At the back of a servo motor this shield carries the rear bearing, the resolver and the cable connector; 3,000 a year. From its joint face, motor side positive, the motor body offers a 74 mm bore and M3 threads at (±36.5, ±22). In that bore the winding's board, with a 42 mm hole, lies from 5.9 to 7.5, and its pins reach back to 5.4. A 12 × 32 × 10 bearing sits from 0 to 10 and must slide, with a wave washer in 1.5 mm behind it. The resolver, 37 mm in diameter, fills −3.5 to −19.5, and three cleats on a 21.5 mm radius hold it. Plugs up to 8 mm wide and 9.1 mm long pass rearward at radius 27.5, at 210° and 330°. The connector's gasket lies 39.2 mm above the axis, centred at −14, with four M2 screws on an 18 mm square and a grommet for a 12.5 mm hole. A cover closes the rear at −25.5, with a 68.7 mm lip and screws at (±21.5, ±35.5). An earth lug needs bare metal. The joints must be IP54, and the frame is 80 mm square.

So many bosses, windows and steps in one piece call for die casting, in A380, with only the fits machined. The die parts at the joint face; outside walls have 1° of draft and cores about 2°.

A 3 mm web carries the bearing and the resolver. On its motor side stands the bearing boss, bored to 32.02 mm so that the outer ring slides under the wave washer. On the other side is the resolver seat, 37.05 mm, with three lobes for the M3 cleat screws. Spigot and bearing seat are turned together, because they place the rotor in the stator.

Three curved windows, 10.6 mm wide, let the plugs through and leave spokes at 30°, 150° and 270°. The spoke at 150° also carries the earth pad, spot-faced and masked from the paint.

A 5 mm plate with ears takes the screws into the body. The top is milled flat for the connector's gasket. Cored pockets under the cover screws avoid thick lumps of metal.

The model, in build123d:

```python
"""Rear shield.

Z = 0 is the joint face, +Z points into the motor and +Y is up; angles count from +X toward +Y.
X_... are stations from the motor's front mounting face, 88 mm ahead of the joint face.
"""

from math import cos, radians, sin, tan
from build123d import *

EDGE = 0.3  # usual break of a turned edge
LEAD_IN = 0.6  # chamfer of a seat or spigot
DRILL_POINT = 140
PITCH = {2: 0.4, 3: 0.5, 4: 0.7, 5: 0.8, 6: 1.0}  # ISO metric coarse
CLEARANCE = {2: 2.2, 3: 3.4, 4: 4.5, 5: 5.5, 6: 6.6}
SLIP = 0.05
SPIGOT_PLAY = 0.02  # spigot and seat are finish-turned and gauged to IT7
B6201 = (12, 32, 10)
CORD_DEPTH = 1.2
CORD_WIDTH = 2.15
FINE_CORD_DEPTH = 0.8
FINE_CORD_WIDTH = 1.3
FRAME = 80
FLANGE_THICK = 7.5
BODY_LENGTH = 80.5
SHIELD_LENGTH = 25.5
X_BODY = -FLANGE_THICK - BODY_LENGTH
FACE_HALF, RECESS_RADIUS, RIDGE_RADIUS = 26, 6, 1.5  # the body's flat sides and recessed corners
EAR_THICK, EAR_WALL, EAR_LEDGE, EAR_RADIUS, CREST_RADIUS = 5, 33, 17.7, 3.5, 0.9
DRAFT, CORE_DRAFT, CAST_FILLET = 1, 2, 1
TIE_OUT = 36.5
TIE_SIDE = 22
COVER_SCREW_UP, COVER_SCREW_SIDE, COVER_THREAD = 35.5, 21.5, 9
STATOR_SEAT = 74
REAR_SPIGOT = 3.8
RESOLVER = 37
RESOLVER_WIDTH = 16
SHIELD_ROOM, WEB_FRONT, WEB_REAR, WEB_HOLE = 69, -0.5, -3.5, 25
POCKET_SIDE, POCKET_UP, POCKET, POCKET_DEEP = 20.3, 35.5, 6.2, 18  # cored under the cover screws
REAR_BOSS, REAR_BOSS_END, WAVE_GAP = 38, 11, 1.5
REAR_SEAT = B6201[1] + SPIGOT_PLAY  # the outer ring slides in it
RESOLVER_BOSS, CLAMP_RADIUS, LOBE, CLAMP_THREAD = 42, 21.5, 7, 8
CLEAT_HEEL = 0.4
RESOLVER_END = WEB_REAR - RESOLVER_WIDTH
LOBE_END = RESOLVER_END + CLEAT_HEEL
SPOKES = (30, 150, 270)
WINDOW_RADIUS, WINDOW_WIDTH, WINDOW_ARC = 27.5, 10.6, 46
EARTH_ANGLE = 150
EARTH_RADIUS = 29.5
EARTH_PAD = -7
EARTH_SPOT, EARTH_SPOT_DEEP = 7, 0.3  # bare metal under the lug
X_SWIVEL = -102
SEAT_HIGH = 39.2
SEAT_WIDTH = 25
FOOT_SCREWS = 18
FOOT_THREAD = 4.3
FOOT_DRILL = 4.9
GROMMET_SEAT = 12.5


def polar(radius, angle):
    return radius * cos(radians(angle)), radius * sin(radians(angle))


def both_ways(x, y):
    return [(x, y), (-x, y), (-x, -y), (x, -y)]


def slope(length, angle):
    return length * tan(radians(angle))


REAR_TIES = both_ways(TIE_OUT, TIE_SIDE)
COVER_SCREWS = both_ways(COVER_SCREW_SIDE, COVER_SCREW_UP)
SHIELD_POCKETS = both_ways(POCKET_SIDE, POCKET_UP)
FOOT_HOLES = both_ways(FOOT_SCREWS / 2, FOOT_SCREWS / 2)
RESOLVER_CLAMPS = [polar(CLAMP_RADIUS, a) for a in SPOKES]
EARTH_POINT = polar(EARTH_RADIUS, EARTH_ANGLE)


def rounded(corners, plane=Plane.XY):
    """A polygon of corners (x, y) or (x, y, radius)."""
    with BuildSketch() as sketch:
        with BuildLine():
            Polyline(*[c[:2] for c in corners], close=True)
        make_face()
        for radius in {c[2] for c in corners if len(c) > 2}:
            spots = [Vector(*c[:2]) for c in corners if c[2:] == (radius,)]
            fillet([v for v in sketch.vertices() if any((v.center() - s).length < 1e-6 for s in spots)], radius)
    face = sketch.face()
    return plane * (face if face.normal_at().Z > 0 else -face)


def drilled(d, depth, mouth=0, mouth_depth=0):
    """The room of a blind hole along -Z with the drill's point, and a wider mouth."""
    step = [(mouth / 2, 0), (mouth / 2, -mouth_depth), (d / 2, -mouth_depth)] if mouth else [(d / 2, 0)]
    with BuildPart() as hole:
        revolve(rounded([(0, 0), *step, (d / 2, -depth), (0, -depth - slope(d / 2, 90 - DRILL_POINT / 2))], Plane.XZ), Axis.Z)
    return hole.part


def tap_drill(size, thread):
    """Diameter and depth of the hole under a blind thread."""
    return size - PITCH[size], thread + 3 * PITCH[size]


def tapped(size, thread):
    return drilled(*tap_drill(size, thread), size, thread)


def cut_at(room, points, z, down=True):
    """Sinks a hole's room at each point of the face at z, from above or from below."""
    with Locations(*[Location((x, y, z), (0 if down else 180, 0, 0)) for x, y in points]):
        add(room, mode=Mode.SUBTRACT)


def through(d, points):
    with Locations(*points):
        Hole(d / 2)


def cord_groove(seat, z, depth=CORD_DEPTH, width=CORD_WIDTH):
    return seat - 2 * depth, z - width / 2, z + width / 2


def mirrored_round(quarter):
    half = quarter + [(-x, y, r) for x, y, r in reversed(quarter)]
    return half + [(x, -y, r) for x, y, r in reversed(half)]


def body_corners(inset=0):
    out, face = FRAME / 2 - inset, FACE_HALF - inset
    return mirrored_round([(out, face, RIDGE_RADIUS - inset), (face, face, RECESS_RADIUS + inset), (face, out, RIDGE_RADIUS - inset)])


def shield_corners(inset, crest=CREST_RADIUS):
    out, face, wall, ledge = FRAME / 2 - inset, FACE_HALF - inset, EAR_WALL - inset, EAR_LEDGE - inset
    return mirrored_round([(out, ledge, RIDGE_RADIUS - inset), (wall, ledge, EAR_RADIUS + inset), (wall, face, crest - inset),
                           (face, face, RECESS_RADIUS + CREST_RADIUS - crest + inset), (face, out, RIDGE_RADIUS - inset)])


REAR_CORD = LEAD_IN + FINE_CORD_WIDTH / 2 + 0.1
REAR_GROOVE = cord_groove(STATOR_SEAT, REAR_CORD, FINE_CORD_DEPTH, FINE_CORD_WIDTH)
SWIVEL_Z = X_SWIVEL - X_BODY


def shield_casting(stock=0.0):
    """Ear plate, stepped tower, spigot, web, and the bosses of bearing and resolver; the die parts at the joint face."""
    lean, end = slope(stock * 8, CORE_DRAFT), -SHIELD_LENGTH - stock
    room, spigot, hole = SHIELD_ROOM / 2, (STATOR_SEAT - SPIGOT_PLAY) / 2 + stock, WEB_HOLE / 2 - stock
    bearing, resolver = REAR_SEAT / 2 - stock, (RESOLVER + SLIP) / 2 - stock
    inner, top, root = SHIELD_ROOM / 2 - 0.5, LOBE_END - stock, (CAST_FILLET,) * bool(stock)
    with BuildPart() as casting:
        extrude(rounded(body_corners(-slope(stock, DRAFT)), Plane.XY.offset(stock)), -EAR_THICK - stock, taper=DRAFT)
        extrude(rounded(shield_corners(slope(EAR_THICK, DRAFT)), Plane.XY.offset(-EAR_THICK)), end + EAR_THICK, taper=DRAFT)
        Hole(room + 1)
        with BuildSketch(Plane.XY.offset(WEB_REAR)):
            with Locations(*RESOLVER_CLAMPS):
                Circle(LOBE / 2 + slope(RESOLVER_WIDTH, CORE_DRAFT))
        extrude(amount=top - WEB_REAR, taper=CORE_DRAFT)
        Hole(RESOLVER / 2 + 1)
        revolve(rounded([
            (spigot, REAR_SPIGOT), (spigot + lean, stock, *root), (FRAME / 2 - 1, stock), (room + 2, end), (room + slope(stock, DRAFT), end),
            (room - slope(SHIELD_LENGTH + WEB_REAR, DRAFT * 1.5), WEB_REAR, CAST_FILLET / 2),
            (RESOLVER_BOSS / 2 + slope(RESOLVER_WIDTH, CORE_DRAFT), WEB_REAR, CAST_FILLET / 2), (RESOLVER_BOSS / 2 - slope(stock, CORE_DRAFT), top),
            (resolver, top), (resolver - 4 * lean, WEB_REAR - stock, *root), (hole, WEB_REAR - stock), (hole - 2 * lean, stock - WAVE_GAP),
            (bearing - 3 * lean, stock - WAVE_GAP, *root), (bearing, REAR_BOSS_END), (REAR_BOSS / 2, REAR_BOSS_END),
            (REAR_BOSS / 2 + slope(REAR_BOSS_END - WEB_FRONT, CORE_DRAFT), WEB_FRONT, CAST_FILLET),
            (inner, WEB_FRONT, CAST_FILLET / 2), (inner + slope(REAR_SPIGOT - WEB_FRONT, 2 * CORE_DRAFT), REAR_SPIGOT)], Plane.XZ), Axis.Z)
        with BuildSketch(Plane.XY.offset(WEB_REAR)):
            with PolarLocations(EARTH_RADIUS - 0.5, 1, EARTH_ANGLE):
                Rectangle(WINDOW_WIDTH + 2, EARTH_SPOT + 2.5)
        extrude(amount=EARTH_PAD - EARTH_SPOT_DEEP - WEB_REAR, taper=2 * CORE_DRAFT)
        with BuildSketch(Plane.XY.offset(WEB_REAR)):
            for spoke in SPOKES:
                with BuildLine(mode=Mode.PRIVATE) as path:
                    CenterArc((0, 0), WINDOW_RADIUS, spoke + 60 - WINDOW_ARC / 2, WINDOW_ARC)
                SlotArc(path.wire(), WINDOW_WIDTH)
        extrude(amount=WEB_FRONT - WEB_REAR, dir=(0, 0, 1), taper=2 * CORE_DRAFT, mode=Mode.SUBTRACT)
        with BuildSketch(Plane.XY.offset(2)):
            with Locations(*SHIELD_POCKETS):
                Circle(POCKET / 2)
        extrude(amount=-POCKET_DEEP - 2, taper=CORE_DRAFT, mode=Mode.SUBTRACT)
    return casting.part


spigot = (STATOR_SEAT - SPIGOT_PLAY) / 2
groove, z0, z1 = REAR_GROOVE
with BuildPart() as shield:
    add(shield_casting())
    for cut in ([(groove / 2, z0), (spigot + 1, z0), (spigot + 1, z1), (groove / 2, z1)],
                [(spigot - EDGE, REAR_SPIGOT), (spigot + 1, REAR_SPIGOT), (spigot + 1, REAR_SPIGOT - EDGE - 1)],
                [(B6201[1] / 2 - 1, REAR_BOSS_END), (B6201[1] / 2 + LEAD_IN, REAR_BOSS_END), (B6201[1] / 2 - 1, REAR_BOSS_END - LEAD_IN - 1)],
                [(RESOLVER / 2 - 1, LOBE_END), (RESOLVER / 2 + EDGE, LOBE_END), (RESOLVER / 2 - 1, LOBE_END + EDGE + 1)]):
        revolve(rounded(cut, Plane.XZ), Axis.Z, mode=Mode.SUBTRACT)
    seat = Plane((0, SEAT_HIGH, SWIVEL_Z), x_dir=(1, 0, 0), z_dir=(0, 1, 0))
    with BuildSketch(seat):
        Rectangle(SEAT_WIDTH, 2 * SHIELD_LENGTH)
    extrude(amount=1, mode=Mode.SUBTRACT)
    with BuildSketch(seat):
        Circle(GROMMET_SEAT / 2)
    extrude(amount=-8, mode=Mode.SUBTRACT)
    with Locations(*[Location(seat) * Pos(*p) for p in FOOT_HOLES]):
        add(drilled(2 - PITCH[2], FOOT_DRILL, 2, FOOT_THREAD), mode=Mode.SUBTRACT)
    through(CLEARANCE[3], REAR_TIES)
    with BuildSketch(Plane.XY.offset(EARTH_PAD)):
        with Locations(EARTH_POINT):
            Circle(EARTH_SPOT / 2)
    extrude(amount=-2 * EARTH_SPOT_DEEP, mode=Mode.SUBTRACT)
    through(3, [EARTH_POINT])
    cut_at(tapped(3, COVER_THREAD), COVER_SCREWS, -SHIELD_LENGTH, down=False)
    cut_at(tapped(3, CLAMP_THREAD), RESOLVER_CLAMPS, LOBE_END, down=False)

result = shield.part
```
